Design the housing that holds the tuning shaft's thrust bearing, 7 × 17 × 6 mm with its balls on a 12 mm circle, on the upper end plate of a variable vacuum capacitor, 3,000 a year. With heights taken from the plate's face, the bearing's top lies at 31 mm, a circlip on the 7 mm shaft must be stopped at 22 mm, and a nut flange of 23.5 mm diameter moves between 0 and 12.5 mm, where it needs a stop that can be adjusted on each unit; the plate has an M27 × 0.75 thread 6.2 mm deep, in which the housing must also clamp a bush flange, 26 mm across, whose top lies at -5 mm round a 23 mm neck. A stalled motor can load bearing, circlip or stop with 780 N, the body reaches 110 °C, and the housing passes through a 40 mm opening in a copper bar.

Bearing seat, bush clamp and nut stop share one axis, so a single turned piece serves all three. It is cut from 6061-T6 aluminium bar and painted red.

- **Foot:** it reaches 5 mm into the plate. The shoulder stays 0.2 mm above the plate's face, so tightening clamps the bush flange and not the shoulder. A 26 mm neck gives the thread its run-out.
- **Bore:** 24.4 mm leaves 0.45 mm round the nut flange and clears the bush's neck.
- **Roof:** a 17.05 mm pocket, 6 mm deep, sets the bearing flush. The 3 mm floor below it ends at 22 mm, where the circlip lands. With 780 N from the circlip, up to 4.9 mm inside the pocket's edge, it bends at about 6 × 780/(π × 17) × 4.9/3² = 48 N/mm², low for this alloy.
- **Stops:** three M2.5 threads through the 9 mm roof take set screws, which adjust from above and meet the flange evenly. Their 21 mm circle fits between pocket and bore wall.

The 29 mm body leaves 5.5 mm all round in the bar's opening.

The model, in OpenSCAD:

```openscad
// Cap. The foot screws into the top plate, whose face is z = 0.

$fn = 96;

CAP_THREAD = 27;
SEAT_DEPTH = 7.5;
BUSH_FLANGE_T = 2.5;
SET_THREAD = 2.5;
CAP_D = 29;
CAP_H = 31;
CAP_TOP_D = 25;
CAP_CONE_H = 4.5;
CAP_EDGE_R = 0.6;
CAP_BORE = 24.4;
CAP_ROOF = 9;
CAP_HOLE = 7.3;
CAP_CLEAR = 0.2;  // the shoulder clears the plate, so that the foot clamps the bush
CAP_NECK_D = 26;
CAP_NECK_L = 1.2;
CAP_LEAD = 0.5;
CAP_FOOT_H = SEAT_DEPTH - BUSH_FLANGE_T;
STOP_CIRCLE = 21;
STOP_N = 3;
STOP_ANGLE = 35;
BEARING_D = 17;
BEARING_H = 6;
POCKET_D = BEARING_D + 0.05;

eps = 0.01;

// A round boss or bore between two heights.
module disc(d, z0, z1) {
    translate([0, 0, z0])
        cylinder(d = d, h = z1 - z0);
}

// The outside of the cap, with the rounded top edge and the lead of the thread.
module body() {
    cone_normal = atan2((CAP_D - CAP_TOP_D) / 2, CAP_CONE_H);
    edge_x = CAP_TOP_D / 2 - CAP_EDGE_R * tan((90 - cone_normal) / 2);
    edge_z = CAP_H - CAP_EDGE_R;
    steps = 12;

    rotate_extrude()
        polygon(concat(
            [
                [0, -CAP_FOOT_H],
                [CAP_THREAD / 2 - CAP_LEAD, -CAP_FOOT_H],
                [CAP_THREAD / 2, -CAP_FOOT_H + CAP_LEAD],
                [CAP_THREAD / 2, CAP_CLEAR - CAP_NECK_L],
                [CAP_NECK_D / 2, CAP_CLEAR - CAP_NECK_L],
                [CAP_NECK_D / 2, CAP_CLEAR],
                [CAP_D / 2, CAP_CLEAR],
                [CAP_D / 2, CAP_H - CAP_CONE_H]
            ],
            [
                for (i = [0 : steps])
                    let (a = cone_normal + (90 - cone_normal) * i / steps)
                        [edge_x + CAP_EDGE_R * cos(a), edge_z + CAP_EDGE_R * sin(a)]
            ],
            [[0, CAP_H]]
        ));
}

difference() {
    body();
    disc(CAP_BORE, -CAP_FOOT_H - eps, CAP_H - CAP_ROOF);
    disc(POCKET_D, CAP_H - BEARING_H, CAP_H + eps);
    disc(CAP_HOLE, -CAP_FOOT_H - eps, CAP_H + eps);
    for (i = [0 : STOP_N - 1])
        rotate([0, 0, STOP_ANGLE + i * 360 / STOP_N])
            translate([STOP_CIRCLE / 2, 0, 0])
                disc(SET_THREAD, -CAP_FOOT_H - eps, CAP_H + eps);
}
```
